The left lift arm of a scrubber pulls and pushes its brush deck through this piece. Take the M10 pivot bolt's axis as datum: the deck's flat pad lies 31 mm below, reaches 51 mm ahead and 53 mm behind, and has M8 threads 34 mm ahead and 36 mm behind. The arm's sleeve bears on an upright plane, from which the threads lie 24.6 mm inboard and the pad spans 4.4 mm outboard to 38.6 mm inboard. Lifting puts 90 N on the pivot, driving the nose against a wall 263 N along the machine, and dirty water is always about; the yearly need is 2,000.

An upright face for the pivot and a flat foot for two screws make an angle, so one fold in sheet steel does the job. S235 of 4 mm is laser-cut with all its holes, folded and powder coated.

The foot is 98 mm long and 36.6 mm wide, and so stays on the pad. Its two 9 mm holes take M8 screws. The upright stands 48 mm high and tapers from the foot's full length towards the 11 mm pivot hole, with 11.5 mm of steel above that hole.

Against a wall, 263 N acts 31 mm above the pad. Over screws 70 mm apart, this pulls on one of them with 263 × 31/70 = 116 N, which is little for M8.

The part in CadQuery (millimetres):

```python
"""Left deck bracket. The right one reaches up and forward to the levelling link.

The origin lies on the floor under the scrubber's drive axle; the nose points to -x, the left side is -y, and z is up.
The pivot bolt's axis runs along y at x = -320, z = 174, and the arm's sleeve bears on the plane y = -134.6.
"""

import cadquery as cq

LIFT_Z = 174
ARM_L = 320
ARM_Y = 135
PLAY = 0.4
DECK_PAD_X = (-371, -267)
DECK_PAD_Y, DECK_PAD_Z, DECK_SCREWS = (96, 139), 143, [(-354, -110), (-284, -110)]
BRACKET_T = 4

CLEAR = {3: 3.4, 4: 4.5, 5: 5.5, 6: 6.6, 8: 9, 10: 11}
BRACKET_Y = ARM_Y - PLAY  # from the machine's middle to the upright's outer face, on which the arm's sleeve bears

front, rear = DECK_PAD_X[0] + 3, DECK_PAD_X[1] - 3
x, shoulder = -ARM_L, DECK_PAD_Z + 22
pad_edge = DECK_PAD_Y[0] + 2

# The upright with the pivot bolt's hole
upright = (
    cq.Workplane("XZ", origin=(0, BRACKET_T - BRACKET_Y, 0))
    .polyline([
        (front, DECK_PAD_Z),
        (front, shoulder),
        (x - 13, LIFT_Z + 17),
        (x + 13, LIFT_Z + 17),
        (rear, shoulder),
        (rear, DECK_PAD_Z),
    ])
    .close()
    .extrude(BRACKET_T)
    .edges("|Y and >>Z[-3]").fillet(4)  # the shoulders
    .edges("|Y and >Z").fillet(14)
    .pushPoints([(x, LIFT_Z)])
    .circle(CLEAR[10] / 2)
    .cutThruAll()
)

# The pad with the deck screws' holes
pad = (
    cq.Workplane("XY", origin=(0, 0, DECK_PAD_Z))
    .moveTo((front + rear) / 2, -(BRACKET_Y + pad_edge) / 2)
    .rect(rear - front, BRACKET_Y - pad_edge)
    .extrude(BRACKET_T)
    .pushPoints(DECK_SCREWS)
    .circle(CLEAR[8] / 2)
    .cutThruAll()
)

# The fold has an inner radius of one thickness
inner_corner = ((front + rear) / 2, BRACKET_T - BRACKET_Y, DECK_PAD_Z + BRACKET_T)
result = (
    upright.union(pad)
    .edges(cq.selectors.NearestToPointSelector(inner_corner)).fillet(BRACKET_T)
    .edges("|X and <Y and <Z").fillet(2 * BRACKET_T)
)
```
